- First gear on a small brushed motor in a robot vacuum's gearboxes; four per robot, 400,000 a year.
- Shaft: 2 mm, ending 6.6 mm from the motor's face, with a knurl 2.04 mm across between 2.6 and 5.6 mm. The motor's nose, 8 mm across, stands 1.5 mm out of that face.
- It drives an acetal wheel at 3.5 to 1: module 0.5, 42 teeth, 20° pressure angle, profile shift -0.3, axis 13.5 mm away, teeth between 2.6 and 5.6 mm from the motor's face.
- Torque: 3 mN m in use, 6.4 mN m at the driver's limit, both ways.
- Speed: 6,000 rpm.
- It is pushed on from the shaft's end and must land at the right depth without a gauge.

42 / 3.5 leaves 12 teeth. Cut plainly, a 20° gear with fewer than 17 teeth is undercut at the root; the shift that avoids it is (17 - 12) / 17 = 0.29. I take +0.3, which also balances the wheel's -0.3 and keeps the axes at 13.5 mm.

Nylon runs well on acetal, and moulding makes the teeth for the price of the shot. The load is light: 6.4 mN m / 3 mm = 2.1 N, or about 5 MPa at the tooth root.

The bore is 2 mm and grips the knurl, with a chamfer to start it. It is closed after 4.4 mm, so the cap lands on the shaft's end and leaves the pinion 2.2 mm from the motor's face, 0.7 mm clear of the nose. Teeth 4 mm long overlap the 3 mm wheel at both sides. The mould's gate sits on the cap, away from the teeth.

The model, in FreeCAD:

```python
"""Motor pinion. z = 0 is its open end, 2.2 from the motor's face; z runs toward the shaft's end."""

import FreeCAD as App
import Part
from FreeCAD import Vector
from math import acos, cos, degrees, pi, radians, sin, tan

DRAFT = 1
LEAD_IN = 0.3
PINION = (0.5, 12, 0.3)
BACKLASH = 0.06  # off each tooth
PINION_FACE = 4
GEAR_Z = 2.6
MOTOR_SHAFT = 2
SHAFT_END = 6.6
MOTOR_PINION_Z = GEAR_Z - 0.4


def polar(r, angle):
    return Vector(r * cos(radians(angle)), r * sin(radians(angle)), 0)


def lead_in(d, z, way):
    """A chamfer at the mouth z of a bore that runs up (way 1) or down (-1) from there."""
    depth = LEAD_IN + 0.1
    return Part.makeCone(d / 2 + LEAD_IN, d / 2 + LEAD_IN - depth, depth, Vector(0, 0, z), Vector(0, 0, way))


def teeth(module, count, shift, backlash=BACKLASH):
    """A 20 degree involute spur gear; one tooth points along x."""
    pitch = module * count / 2
    base, tip, root = pitch * cos(radians(20)), pitch + module * (1 + shift), pitch - module * (1.25 - shift)
    involute = lambda r: tan(acos(min(base / r, 1))) - acos(min(base / r, 1))
    thick = module * (pi / 2 + 2 * shift * tan(radians(20))) - backlash
    half = lambda r: degrees(thick / (2 * pitch) + involute(pitch) - involute(r))
    foot, step, edges = max(base, root), 360 / count, []
    radii = (foot, (foot + tip) / 2, tip)
    for k in range(count):
        mid = k * step
        rise = [polar(r, mid - half(r)) for r in radii]
        fall = [polar(r, mid + half(r)) for r in reversed(radii)]
        root_start = polar(root, mid - half(foot))
        root_end = polar(root, mid + half(foot))
        if foot > root:
            edges.append(Part.LineSegment(root_start, rise[0]).toShape())
        edges.append(Part.Arc(*rise).toShape())
        edges.append(Part.LineSegment(rise[-1], fall[0]).toShape())
        edges.append(Part.Arc(*fall).toShape())
        if foot > root:
            edges.append(Part.LineSegment(fall[-1], root_end).toShape())
        edges.append(Part.LineSegment(root_end, polar(root, mid + step - half(foot))).toShape())
    return Part.Face(Part.Wire(edges))


end = SHAFT_END - MOTOR_PINION_Z
pinion = teeth(*PINION).extrude(Vector(0, 0, PINION_FACE))

# its cap stops it on the shaft's end
cap_r = (MOTOR_SHAFT + 2.2) / 2
cap_h = end + 1 - PINION_FACE
cap = Part.makeCone(cap_r, cap_r - cap_h * tan(radians(DRAFT)), cap_h, Vector(0, 0, PINION_FACE))
pinion = pinion.fuse(cap).removeSplitter()

pinion = pinion.cut(Part.makeCylinder(MOTOR_SHAFT / 2, end))
pinion = pinion.cut(lead_in(MOTOR_SHAFT, 0, 1))

result = pinion
Part.show(result)
```
